Through a stainless tube, a magnetic piston pulls an outer slider along. The slider holds four ring magnets, and this part stands between them and at both ends of the row to turn their field inward.

- Magnets: 24.3 mm outside, 18 mm hole, 3.5 mm thick, brittle.
- Slider bore: 24.4 mm.
- Tube: 16.6 mm outside. The slider's play lets the row shift up to 0.2 mm sideways, and nothing here may touch the tube.
- The piston's matching rings are 2 mm thick and repeat every 5.5 mm; the outer row must line up with them.
- Axial force through the row: 137 N.
- Five in each cylinder, so 100,000 a year.

Low-carbon steel DC01 carries the field well and blanks cleanly from strip. At 100,000 a year a stamped flat ring is the natural form. Grinding both faces flat keeps air gaps out of the magnet row and the row's length true; zinc plating protects the steel.

The thickness is set by the pitch: 5.5 mm less a 3.5 mm magnet leaves 2 mm, so each ring faces its partner on the piston.

The hole is 17.7 mm, which stands 0.55 mm off the tube. After 0.2 mm of sideways shift, 0.35 mm remains. It also stands 0.15 mm further in than the magnets, so steel and not brittle magnet lies nearest to the tube, where the field has to cross. The outside is 24.3 mm, a close slip fit in the bore, because an off-centre row pulls sideways.

CAD program (FreeCAD, mm):

```python
"""Outer yoke."""

import FreeCAD as App
import Part
from FreeCAD import Vector

YOKE_T = 2
OUTER_YOKE_HOLE = 17.7
SLIDER_BORE = 24.4
RING_D = SLIDER_BORE - 0.1  # close slip fit of yokes, magnets, wear rings and spacers: a stack that lies off centre pulls sideways
outside = RING_D
hole = OUTER_YOKE_HOLE
thickness = YOKE_T

ring = Part.makeCylinder(outside / 2, thickness)
ring = ring.cut(Part.makeCylinder(hole / 2, thickness + 2, Vector(0, 0, -1)))

result = ring
Part.show(result)
```
